A spring-driven cam snaps the switch of an indoor fused bus plug on and off. I need the rear of its two plates.

Datum: the cam axis and this plate's front face. Angles run anticlockwise from the right, seen from the handle, switch off.

- Pivot: 8 mm, on the axis.
- Two spacers with 5 mm tails join it to the front plate: radius 32 mm at 262°, and 30 mm at 55°.
- Drive pin: 10 mm tail, at radius 58 mm and 148°, held rigidly. The main spring's rod turns on it, 3.25 mm behind the datum face.
- The cover's catch has a corner 39.5 mm from the axis at 50°.

The cam swings 64° anticlockwise. If a contact has welded, 130 N on the 185 mm handle puts 130 × 185/58 = 415 N across the pin, 24 mm behind the datum face. We build 3,000 a year.

The pin is loaded well behind the plate, so it twists the arm that carries it, and that decides the material. The twist is 415 N × 22.5 mm = 9.3 N·m. In an arm 23 mm wide and 3 mm thick, the shear stress is 3 × 9,340/(23 × 3²) = 135 MPa. S235 would be at its limit there; S355 has a margin.

The plate is flat, so it is laser cut from 3 mm sheet, which fits within the 3.25 mm in front of the spring's rod. The drive pin is plug welded into a 10.2 mm hole, and the two are zinc plated together afterwards.

The body is a disc of 35 mm radius. The spacer hole at 32 mm would leave only 0.4 mm of metal at that rim, so each spacer gets a lobe 18 mm wide, with 6.4 mm round the hole. The upper lobe still passes the catch's corner by about 1 mm. The pivot hole is 8.1 mm, a close fit on its pin.

CAD program (CadQuery, mm):

```python
"""Rear cam. z = 0 is its rear face and z points to the handle, so the datum face is at z = 3."""

from math import cos, radians, sin
import cadquery as cq

LEVER = 3
PIVOT_D = 8
THROW = 90
LOST = 26  # free play between handle and cam: past dead centre the main spring runs ahead of the hand
CAM_THROW = THROW - LOST
SPACERS = ((32, 262), (30, 55))  # radius and angle; the first works the interlock bar
TOGGLE_R, TOGGLE_ANGLE = 58, 180 - CAM_THROW / 2
DRIVE_TAIL = 10


def polar(r, angle):
    return r * cos(radians(angle)), r * sin(radians(angle))


spacers = [polar(*spacer) for spacer in SPACERS]
pin = polar(TOGGLE_R, TOGGLE_ANGLE)

ears = cq.Workplane("XY").pushPoints(spacers).circle(18 / 2).extrude(LEVER)
arm = (
    cq.Workplane("XY")
    .pushPoints([polar(TOGGLE_R * 2 / 3, TOGGLE_ANGLE)])
    .slot2D(TOGGLE_R * 2 / 3 + 23, 23, TOGGLE_ANGLE)
    .extrude(LEVER)
)

cam = (
    cq.Workplane("XY")
    .circle(35)
    .extrude(LEVER)
    .union(ears)
    .union(arm)
    .pushPoints(spacers)
    .circle(2.6)
    .cutThruAll()
    .pushPoints([(0, 0)])
    .circle(PIVOT_D / 2 + 0.05)
    .cutThruAll()
    .pushPoints([pin])
    .circle(DRIVE_TAIL / 2 + 0.1)
    .cutThruAll()
)

result = cam
```
